An operator console with a touch screen, switches and stop buttons stands on the flat battery lid of a driverless truck; this part is its left end wall and holds that end down. Heights are from the lid's top, and y runs from the console's front toward its back. The console's skin is a bent sheet that ends 356 mm left of the truck's centre. It rises upright at y = 0 to height 140, slopes up to height 279 at y = 178, runs level to y = 235, and drops to the lid. Two M8 threads lie under the lid, 374 mm left of the centre, at y = 55 and 195. They must be reached from outside with the console closed, and the lid ends 395 mm from the centre. Loads are hand pushes on the controls. Indoors, 120 a year.

The wall and its fixing can be one piece of sheet. It is laser cut from 1.9 mm DC01, which bends and welds well, and folded once.

The upright face follows the skin's profile, so its edge can be welded to the skin all along. Hand loads then run into the face in its own plane, where thin sheet is stiff.

The foot turns outward by 32 mm and ends 389 mm from the centre, 6 mm inside the lid's edge. Turned inward, it would put the screws inside the closed console. Its two holes are 10 mm for M8 screws, which leaves 1 mm all round for a welded box that must meet threads below the lid. The foot stops about 3 mm short of the console's front and back, clear of the corner welds. The bend has a 2 mm inside radius.

CAD program (OpenSCAD, mm):

```openscad
// Left console side. Left of the truck's centre is -x; z runs up from the floor, with the lid's top at 806.35, and the console's front is at y = -500.

$fn = 96;
eps = 0.01;

T2 = 1.9;
T6 = 6.35;
T8 = 7.94;
T10 = 9.53;
body_half = 395;
frame_top = 800;
inside = body_half - T8;
// outer faces of the battery bay
drive_wall_y = -505;
mast_wall_y = -245;
bay_front = drive_wall_y + T10;
bay_back = mast_wall_y - T10;
bay_mid = (bay_front + bay_back) / 2;
bar_side = 25.4;
bar_holes = [-70, 70];
lid_bar_x = inside - bar_side / 2;
lid_top = frame_top + T6;
console_half = 358;
console_top = 1085;
console_back = -265;
console_ridge = -322;
console_front = -500;
slope_angle = 38;
console_bend = 2;
slope_length = (console_ridge - console_front) / cos(slope_angle);
console_eave = console_top - slope_length * sin(slope_angle);
console_foot = 32;
console_corner = 4;
panel_bottom = lid_top + 8;
foot_inset = 3;

function arc(centre, r, start, end) =
    let (n = $fn / 4)
    [for (i = [0:n]) let (a = start + (end - start) * i / n) centre + r * [cos(a), sin(a)]];

// Back, top, slope and front of the console.
module console_profile() {
    polygon(concat(
        [[console_back, panel_bottom]],
        arc([console_back - console_corner, console_top - console_corner], console_corner, 0, 90),
        [
            [console_ridge, console_top],
            [console_front, console_eave],
            [console_front, panel_bottom]
        ]
    ));
}

// The foot's section, from the panel's outer face at x = 0, bent to an inside radius.
module foot_profile() {
    tip = T2 / 2 - console_foot;
    bend = [-console_bend, lid_top + T2 + console_bend];
    polygon(concat(
        [[tip, lid_top]],
        arc(bend, console_bend + T2, -90, 0),
        [[T2, panel_bottom + eps], [0, panel_bottom + eps]],
        arc(bend, console_bend, 0, -90),
        [[tip, lid_top + T2]]
    ));
}

difference() {
    translate([-console_half, 0, 0]) {
        rotate([90, 0, 90])
            linear_extrude(T2)
                console_profile();
        translate([0, console_back - foot_inset, 0])
            rotate([90, 0, 0])
                linear_extrude(console_back - console_front - 2 * foot_inset)
                    foot_profile();
    }
    // lid screws
    for (y = bar_holes)
        translate([-lid_bar_x, bay_mid + y, lid_top - eps])
            cylinder(d = 10, h = T2 + 2 * eps);
}
```
